- Rigid half-ring that lifts the right upper arm in a support vest, with up to 28 N.
- Datum: the arm's axis. Angles run round it from the pivot, downward.
- Arm with jacket: up to 360 mm round, on a 6 mm pad stuck inside.
- Pivot at 0°, its axis pointing at the arm's axis. Two flanged bushes (8 x 10 mm, 5.5 long, flange 15 x 1) sit end to end, their outer flange faces 63.3 and 74.5 mm from the arm's axis. The shell turns freely, with the bushes, on a fixed 8 mm sleeve.
- Clasp at -32°, held by one M3 screw from inside.
- A 25 mm strap is riveted on at 113° with a 4 mm rivet.
- The arm needs more support toward the elbow than toward the shoulder.
- Warm, sweaty use. 2,000 a year; the mould may have no side cores.

A 360 mm arm has a radius of 57.3 mm. An inside radius of 61 leaves 55 within the pad, which is squeezed by 2.3 of its 6 mm.

The 28 N acts 69 mm from the middle of the bushes and tilts them with 1.9 N m. They therefore need a stiff seat: a boss 9.2 mm long, in PA6-GF30. The wall is 3 mm, and a ridge raised by 4 mm stiffens the arch from clasp to strap.

The shell spans just under half a circle, so it draws straight out of a two-part mould. The pivot stands 35° askew to that draw. One flank of its boss slopes to suit, and the bore is cored from both sides. The skewed cores leave two cusps in it, up to 1.6 mm high, so it is drilled out to 9.8 mm and then reamed to 10. The clasp and rivet holes are drilled.

It widens from about 43 mm at the clasp end to 109 under the arm, further toward the elbow. Fifteen slots run through the wall beside the ridge.

The part in CadQuery (millimetres):

```python
"""Cuff shell right."""

from math import hypot, radians, sin, tan
import cadquery as cq

LEAD_IN = 0.6
BUSH_OD = 10
BUSH_L = 5.5
BUSH_FLANGE_D = 15
BUSH_FLANGE_T = 1
SHELL_R, SHELL_T, SPINE_H, SPINE_HALF = 61, 3, 4, 15  # an arm of 360 mm round squeezes the pad by 2.3 of its 6 mm
SHELL_MIDDLE, SHELL_RIM = 35, 3
SHELL_ROWS = [(-55, -22, 21), (-30, -29, 28), (0, -37, 41), (42, -45, 58), (68, -46, 63), (125, -46, 63)]  # angle, shoulder edge, elbow edge
SLOT_W, SLOT_FIRST, SLOT_PITCH, SLOT_COUNT, SLOT_START, SLOT_RIM = 1.9, 0, 8, 8, 21, 5
SHELL_NOTCH = (70, 88)
PIVOT_SEAT, PIVOT_BOSS_D, PIVOT_FLOAT = 64.3, 14.6, 0.1  # the boss takes two flanged bushes
PIVOT_PAD = PIVOT_SEAT + 2 * (BUSH_L - BUSH_FLANGE_T + PIVOT_FLOAT)
CLASP_ANGLE, CLASP_X = -32, 0
CUFF_RIVET_ANGLE = 113
CUFF_RIVET_HOLE = 4.1


def between(rows, at, column):
    """A column of rows, read off at a value of their first column."""
    a, b = next(((a, b) for a, b in zip(rows, rows[1:]) if at <= b[0]), rows[-2:])
    return a[column] + (b[column] - a[column]) * (at - a[0]) / (b[0] - a[0])


def inset(points, by):
    """An anticlockwise polygon with its edges moved inward."""
    lines = []
    for (x0, y0), (x1, y1) in zip(points, points[1:] + points[:1]):
        length = hypot(x1 - x0, y1 - y0)
        nx, ny = (y0 - y1) / length, (x1 - x0) / length
        lines.append((nx, ny, nx * x0 + ny * y0 + by))
    return [((c * e - b * f) / (a * e - b * d), (a * f - c * d) / (a * e - b * d)) for (a, b, c), (d, e, f) in zip(lines[-1:] + lines, lines)]


def oblong(x0, x1, y0, y1):
    return [(x0, y0), (x1, y0), (x1, y1), (x0, y1)]


def drafted(*levels):
    """A solid with flat, sloping sides through polygons, given as (height, points)."""
    return cq.Solid.makeLoft([cq.Wire.makePolygon([cq.Vector(x, y, z) for x, y in points], close=True) for z, points in levels], True)


SPINE_R = SHELL_R + SPINE_H + SHELL_T


def on_shell(angle, radius, x=0):
    """A frame on the right shell, whose z axis is its middle."""
    return cq.Plane(cq.Location((0, 0, 0), (1, 0, 0), angle - SHELL_MIDDLE) * cq.Location((x, 0, radius)))


def shell_y(angle):
    return -(SHELL_R + SHELL_T / 2) * sin(radians(angle - SHELL_MIDDLE))


def shell_inside(grow=0):
    """The half drum inside the shell, with the ridge that makes its spine; grown by the wall, the shell's outside."""
    r, top = SHELL_R + grow, SPINE_HALF - (SHELL_T - grow) / 2
    outline = [(-70, 0), (70, 0), (70, r), (top + SPINE_H, r), (top, r + SPINE_H), (-top, r + SPINE_H), (-top - SPINE_H, r), (-70, r)]
    return cq.Workplane("XY").polyline(outline).close().revolve(180, (0, 0, 0), (1, 0, 0))


def shell_trim():
    """The shell's outline, seen along its middle."""
    edges = [(row[1], shell_y(row[0])) for row in SHELL_ROWS[1:-1]], [(row[2], shell_y(row[0])) for row in SHELL_ROWS[1:-1]]
    (_, x0, x1), (_, x2, x3) = SHELL_ROWS[0], SHELL_ROWS[-1]
    out = SPINE_R + 2
    outline = [(x0, out), (x0, SHELL_R), *edges[0], (x2 + 1, -out), (x3 - 1, -out), *edges[1][::-1], (x1, SHELL_R), (x1, out)]
    return drafted((SHELL_RIM, outline), (out, inset(outline, 0.8)))


PIVOT_FRAME, PIVOT_SKEW = on_shell(0, 0), tan(radians(SHELL_MIDDLE + 1))


def pivot_boss():
    height = PIVOT_PAD - SPINE_R + 2.5
    foot_d = PIVOT_BOSS_D + height / 30
    return (
        cq.Workplane(on_shell(0, PIVOT_PAD))
        .slot2D(0.2 + PIVOT_BOSS_D, PIVOT_BOSS_D, 90)
        .workplane(offset=-height)
        .center(0, height * PIVOT_SKEW / 2)
        .slot2D(0.2 + height * PIVOT_SKEW + foot_d, foot_d, 90)
        .loft(ruled=True)
    )


def cuff_shell_moulding():
    flange_seat = cq.Solid.makeCone(BUSH_FLANGE_D / 2, BUSH_FLANGE_D / 2 + 2, 2, on_shell(0, PIVOT_SEAT).origin, PIVOT_FRAME.zDir)
    shell = (
        shell_inside(SHELL_T)
        .union(pivot_boss())
        .cut(shell_inside())
        .intersect(cq.Workplane(obj=shell_trim()))
        .union(cq.Workplane(obj=flange_seat))
    )
    cuts = []
    for k in range(SLOT_COUNT):
        angle = SLOT_FIRST + k * SLOT_PITCH
        y = shell_y(angle)
        cuts.append(oblong(SLOT_START, between(SHELL_ROWS, angle, 2) - SLOT_RIM, y - SLOT_W / 2, y + SLOT_W / 2))
        if k:
            cuts.append(oblong(between(SHELL_ROWS, angle, 1) + SLOT_RIM, -SLOT_START, y - SLOT_W / 2, y + SLOT_W / 2))
    cuts += [oblong(x0, x1, shell_y(SHELL_NOTCH[1]), shell_y(SHELL_NOTCH[0])) for x0, x1 in ((-70, -SLOT_START - 2), (SLOT_START + 2, 70))]
    for cut in cuts:
        shell = shell.cut(cq.Workplane(obj=drafted((SPINE_R - 40, inset(cut, 0.25)), (SPINE_R, inset(cut, -0.15)))))
    return shell


SHELL_HOLES = [(CLASP_ANGLE, CLASP_X, 3.4), (CUFF_RIVET_ANGLE, 0, CUFF_RIVET_HOLE)]

shell = cuff_shell_moulding()
for angle, x, d in SHELL_HOLES:
    shell = shell.cut(cq.Workplane(on_shell(angle, SHELL_R, x)).circle(d / 2).extrude(SPINE_R + 2 - SHELL_R))

bore = cq.Workplane(on_shell(0, PIVOT_SEAT)).circle(BUSH_OD / 2).extrude(PIVOT_PAD - PIVOT_SEAT)
lead_in = cq.Solid.makeCone((BUSH_OD + LEAD_IN) / 2, (BUSH_OD + LEAD_IN) / 2 - 1, 1, on_shell(0, PIVOT_PAD).origin, PIVOT_FRAME.zDir * -1)
result = shell.cut(bore).cut(cq.Workplane(obj=lead_in))
```
